Sixty a year of this insulating layer go into a drone's battery, between the copper plates on top of the cells and the lid and protection board above. The gap is 3 mm. Seen from the pack's centre, the plates fill a hexagon whose corner cells lie at 69 mm, and they end 7 mm outside those cells' centres, but for two tabs that are screwed to the board. They carry up to 50.4 V between them.

Eleven sense wires, 1.2 mm thick, are soldered to tabs 9 mm from the centre, some on this face and some coming up from the face below. They leave together toward one corner and rise to the board, whose edge is 36 mm from the centre. The board is bonded down and must be cushioned.

This layer has to insulate, fill a gap and give a little, so it is a flat piece of foam, 3 mm thick, cut by laser from sheet.

Its outline is the hexagon through the corner cells with 7 mm added all round. It ends level with the plates' edges, so outside the wires' openings only the two screwed tabs stay uncovered.

A 26 mm hole in the middle clears the ring of solder tabs, which reaches about 11 mm from the centre, and lets the lower wires come up. From there a 20 mm wide slot runs toward the board and ends 28 mm from the centre. The wires lie in it without being pressed on to the plates. The 8 mm of foam between the slot and the board's edge keeps the board fully supported at its rear.

The part in CadQuery (millimetres):

```python
"""Battery pad. Insulates the plates; the sense wires lie in its slot."""

import cadquery as cq

cell_pitch = 23
pad_t, pad_r, pad_centre_hole, pad_slot_w, pad_slot_l = 3, 7, 26, 20, 28

slot = (
    cq.Workplane("XY")
    .box(pad_slot_l, pad_slot_w, pad_t, centered=(False, True, False))
    .edges("|Z")
    .fillet(3)
)

pad = (
    cq.Workplane("XY")
    .polygon(6, 2 * 3 * cell_pitch)
    .offset2D(pad_r)
    .extrude(pad_t)
    .faces(">Z")
    .workplane(origin=(0, 0, pad_t))
    .hole(pad_centre_hole)
    .cut(slot)
)

result = pad
```
